- Deep half of a side brush's gearbox; guides the brush shaft down through a robot's floor.
- Datum: shaft axis; z = 0 at the joint with the flat gear plate, z downward.
- Shaft, 6 mm across, runs in a bronze bush, 10 mm outside and 10 long, from z = 13.1. Its gear is 25.4 mm across and ends at z = 12.9.
- Other gears, 23.7 mm across, on 2 mm pins that reach z = 14.8: at (-15, 6.5), ending at z = 8.4; at (-13.8, -8), ending at z = 12.9. Motor pinion at (-1, 2.7).
- Chassis: boss tops at z = 2 for 2.9 mm screws at (16, 13), (-33.5, -4), (-17, 25.5). Floor hole 15 mm; the floor rises to z = 16 beside it.
- Brush hub turns from z = 25.7.
- Load: 2 N at 75 mm radius; kicks.
- Hair, dust, grease; 100,000 a year.

The floor rises to z = 16 and the gears reach 12.9, so the case must be shallow. Its inside ends at z = 13.3 and its 2 mm bottom at 15.3.

Only the shaft's neck goes deeper. It is 14 mm across, passes the floor's 15 mm hole and stops at z = 25.3, 0.4 short of the turning hub. That small gap keeps most hair off the shaft. The neck holds the bush over nearly its whole length, against the tilt from a brush that pushes well below it. Six crush ribs in the seat grip and centre the bush, so the moulded bore need not be exact.

Two bosses inside support the pins' far ends and leave each gear 0.2 mm of play on this side. The gears rub on these bosses, so the case is acetal, which slides well and bears grease.

It is injection moulded as an open cup with drafted sides and no side action. Three ears on its rim rest on the chassis.

The part in build123d (millimetres):

```python
"""Side gear case."""

import math
from build123d import *

WALL = 2
DRAFT, CUP_DRAFT = 0.6, 1.2
SLOPE = math.tan(math.radians(DRAFT))
TIGHT = 0.24  # on the diameter, over the crush ribs of a pressed seat
SNUG = 0.02
LEAD_IN = 0.3
LARGE = dict(d=2.9, head=5.5, high=2.4, pilot=2.3, hole=3.2, boss=6)
SMALL = dict(d=2.2, head=4.2, high=1.8, pilot=1.7, hole=2.5, boss=4.6)
FLOOR = 10
FLOOR_TOP = FLOOR + 3
PINION_1, WHEEL_1 = (0.5, 12, 0.3), (0.5, 46, -0.3)
PINION_2 = (0.6, 12, 0.3)
IDLER = (0.6, 41, -0.3)
FIRST_FACES = (3, 4.8)
SIDE_FACES = (3, 3.8)
GEAR_PIN, THRUST_R, END_PLAY = 2, 2.2, 0.2
SIDE_ROOM = 13.3
SHAFT_D = 6


def polar(r, angle, about=(0, 0)):
    return about[0] + r * math.cos(math.radians(angle)), about[1] + r * math.sin(math.radians(angle))


def apart(a, b):
    """Centre distance of two gears."""
    return a[0] * (a[1] + b[1]) / 2


SIDE_BUSH = (6, 10, 10)
SIDE_PLATE_Z, SIDE_NECK_R = 38.3, 7
SIDE_WAYS = (-150, 95, -15)
SIDE_FIRST_AT = polar(apart(IDLER, PINION_2), SIDE_WAYS[0])
SIDE_CLUSTER_AT = polar(apart(PINION_1, WHEEL_1), SIDE_WAYS[1], SIDE_FIRST_AT)
SIDE_MOTOR_AT = polar(apart(PINION_1, WHEEL_1), SIDE_WAYS[2], SIDE_CLUSTER_AT)
SIDE_LUGS = [(16, 13), (-33.5, -4), (-17, 25.5)]
SIDE_LEVELS = (1.6, 5.1, 8.9)  # where the three wheels begin, on their side toward the gear plate


def outline(*corners, r=0):
    with BuildSketch() as plan:
        Polygon(*corners, align=None)
        if r:
            fillet(plan.vertices(), r)
    return plan.sketch


def discs(r, *places):
    with BuildSketch() as plan:
        with Locations(*(places or [(0, 0)])):
            Circle(r)
    return plan.sketch


def hull(*rounds):
    """The outline of a band round circles ((x, y), r), given counter-clockwise."""
    ways = [math.degrees(math.atan2(q[1] - p[1], q[0] - p[0]) - math.acos((r - s) / math.dist(p, q))) for (p, r), (q, s) in zip(rounds, rounds[1:] + rounds[:1])]
    with BuildSketch() as plan:
        with BuildLine():
            for k, (p, r) in enumerate(rounds):
                q, s = rounds[(k + 1) % len(rounds)]
                CenterArc(p, r, ways[k - 1], (ways[k] - ways[k - 1]) % 360)
                Line(polar(r, ways[k], p), polar(s, ways[k], q))
        make_face()
    return plan.sketch


def joined(*sketches, less=(), within=None):
    with BuildSketch() as plan:
        for sketch in sketches:
            add(sketch)
        for sketch in less:
            add(sketch, mode=Mode.SUBTRACT)
        if within:
            add(within, mode=Mode.INTERSECT)
    return plan.sketch


def prism(sketch, start, end, taper=DRAFT, plane=Plane.XY):
    """The sketch, laid at start and extruded to end, narrowing by its draft."""
    base, way, solids = plane.offset(start), plane.z_dir * math.copysign(1, end - start), []
    for face in sketch.faces():
        with BuildPart() as body:
            extrude(base * face, abs(end - start), dir=way)
            if taper:
                draft([f for f in body.faces() if abs(f.normal_at().dot(way)) < 0.5], Plane(base.origin, z_dir=way), taper)
        solids += body.solids()
    return solids


def pad(*args, **words):
    add(prism(*args, **words))


def pocket(*args, **words):
    add(prism(*args, **words), mode=Mode.SUBTRACT)


def turned(*profile, about=(0, 0)):
    """Points (r, z) revolved about an upright axis. A point with a third value is the middle of an arc."""
    with BuildPart() as body:
        with BuildSketch(Plane.XZ):
            with BuildLine():
                ring = [*profile, profile[0]]
                for k, (a, b) in enumerate(zip(ring, ring[1:])):
                    if len(b) == 3:
                        ThreePointArc(a, b[:2], ring[k + 2])
                    elif len(a) == 2:
                        Line(a, b)
            make_face()
        revolve(axis=Axis.Z)
    return Pos(*about) * Rot(0, 0, -90) * body.part


def bore(d, mouth, end, taper=0.0):
    """The room of a hole with a lead-in."""
    way = math.copysign(1, end - mouth)
    return turned((0, mouth), (d / 2 + LEAD_IN, mouth), (d / 2, mouth + way * LEAD_IN), (d / 2 - taper * abs(end - mouth), end), (0, end))


def drill(d, mouth, end, *places, taper=0.0):
    with Locations(*(places or [(0, 0)])):
        add(bore(d, mouth, end, taper), mode=Mode.SUBTRACT)


def seat(d, mouth, end, at=(0, 0)):
    """A drafted seat with a shoulder, whose six crush ribs grip and centre what is pressed in."""
    way = math.copysign(1, end - mouth)
    drill(d + SNUG + 2 * SLOPE * abs(end - mouth), mouth, end, at, taper=SLOPE)
    tip, root = (d - TIGHT) / 2, d / 2 + LEAD_IN
    pad(joined(*[Pos(*at) * Rot(0, 0, 60 * k + 15) * outline((tip, -0.1), (root, -0.5), (root, 0.5), (tip, 0.1)) for k in range(6)]), mouth + way * 2 * LEAD_IN, end, taper=0)


def gear_cover(rounds, lugs, room, pins, screw=SMALL):
    """The deep half: a cup with ears on its rim; pins are (place, level of the thrust face)."""
    pad(hull(*rounds), 0, room + WALL, taper=CUP_DRAFT)
    pad(ears(rounds, lugs, screw), 0, WALL, taper=0)
    pocket(hull(*[(at, r - WALL + 0.2) for at, r in rounds]), 0, room, taper=CUP_DRAFT)
    pocket(discs(screw["hole"] / 2, *lugs), 0, WALL, taper=0)
    for at, level in pins:
        pad(discs(THRUST_R + 0.1, at), room + 0.5, level, taper=CUP_DRAFT)
        drill(GEAR_PIN + 0.12, level, room + WALL, at)


def ears(rounds, lugs, screw=SMALL):
    """An ear for each screw, pointing away from the gearbox's middle."""
    ear, middle = screw["boss"] / 2 + 1.5, Vector(*[sum(v) / len(rounds) for v in zip(*[at for at, r in rounds])])
    return joined(*[hull((at, ear), (tuple(Vector(at) + (middle - Vector(at)).normalized() * 9)[:2], ear + 1.5)) for at in lugs])


SIDE_ROUNDS = [((0, 0), 15.3), (SIDE_MOTOR_AT, 14.6), (SIDE_CLUSTER_AT, 14.5), (SIDE_FIRST_AT, 14.5)]

neck_end = SIDE_PLATE_Z - FLOOR_TOP
with BuildPart() as case:
    gear_cover(SIDE_ROUNDS, SIDE_LUGS, SIDE_ROOM, [(SIDE_CLUSTER_AT, SIDE_LEVELS[0] + sum(SIDE_FACES) + END_PLAY), (SIDE_FIRST_AT, SIDE_LEVELS[1] + sum(FIRST_FACES) + END_PLAY)], LARGE)
    pad(discs(SIDE_NECK_R), SIDE_ROOM + WALL, neck_end)
    seat(SIDE_BUSH[1], SIDE_ROOM, SIDE_ROOM - END_PLAY + SIDE_BUSH[2])
    pocket(discs(SHAFT_D / 2 + 0.6), SIDE_ROOM, neck_end, taper=0)

result = case.part
```
